A floor rail bed comes in lengths that are joined end to end on site. This piece ties two lengths together at the side while they are lined up, levelled and anchored.

- Each length is a 150 mm square steel tube with a 6 mm wall.
- From the joint and the tube's mid-height, M10 threads lie 120 mm to either side and 32 mm above and below.
- The milled rail seats decide the alignment. The threads may be up to 1.5 mm off in any direction, and the piece must allow for it.
- Each length stands on its own feet 480 mm from the joint, so this piece needn't carry the carriage's weight.
- Within 30 mm of the tube's side a carriage passes 86 mm above mid-height, and farther out 75 mm above; the floor is 85 mm below.
- Indoors, with dust and weld spatter.
- 240 a year.

The piece holds alignment and needn't carry the carriage, so a flat plate is enough. It is laser-cut from 10 mm S235, tumbled to take off the sharp edges, and painted.

It measures 300 x 100 mm. That leaves 30 mm from the hole centres to the ends and 18 mm to the long edges. At 50 mm above mid-height, its top stays 36 mm under the passing carriage.

The four holes are 13.5 mm for M10 screws, which gives 1.75 mm of play each way along the tube's side and covers the 1.5 mm asked for there. The rail seats are brought into line first and the screws are tightened afterwards. A 16 mm screw head covers the hole when it is centred; at the full 1.5 mm it leaves a gap of 0.25 mm on one side and bears on the rest. Close holes or dowels would force the tubes into line instead of the seats.

Square to the tube's side a flat plate alone allows for nothing. With one tube 1.5 mm out and the other 1.5 mm in, it would meet a step of 3 mm, and tightening the screws would pull the seats out of line. Each plate is therefore supplied with two packs of slotted steel shims for M10, one for each screw of a tube. A pack holds 0.1, 0.2, 0.2, 0.5, 1 and 1 mm, which fills any step up to 3 mm to within 0.1 mm. They fill the step at the two screws of the tube that stands back, before any screw is tightened. Plate, shims and tube wall then add up to 19 mm, so M10 x 20 screws still reach through.

The model, in CadQuery:

```python
"""Bed splice."""

import cadquery as cq

CLEAR = {3: 3.4, 4: 4.5, 5: 5.5, 6: 6.6, 8: 9, 10: 11, 12: 13.5, 16: 17.5}


def grid(xs, ys):
    return [(x, y) for x in xs for y in ys]


def spaced(count, pitch):
    return [(k - (count - 1) / 2) * pitch for k in range(count)]


SPLICE_L, SPLICE_W, SPLICE_SCREWS = 300, 100, grid(spaced(2, 64), spaced(2, 240))  # joins two lengths
TAB_T = 10

result = (
    cq.Workplane("XY")
    .rect(SPLICE_W, SPLICE_L)
    .extrude(TAB_T)  # slotted shims under it fill a step of up to 3 between the tubes' sides
    .edges("|Z")
    .fillet(5)
    .faces(">Z")
    .workplane(origin=(0, 0, TAB_T))
    .pushPoints(SPLICE_SCREWS)
    .hole(CLEAR[12])  # with play, to line the seats up
)
```
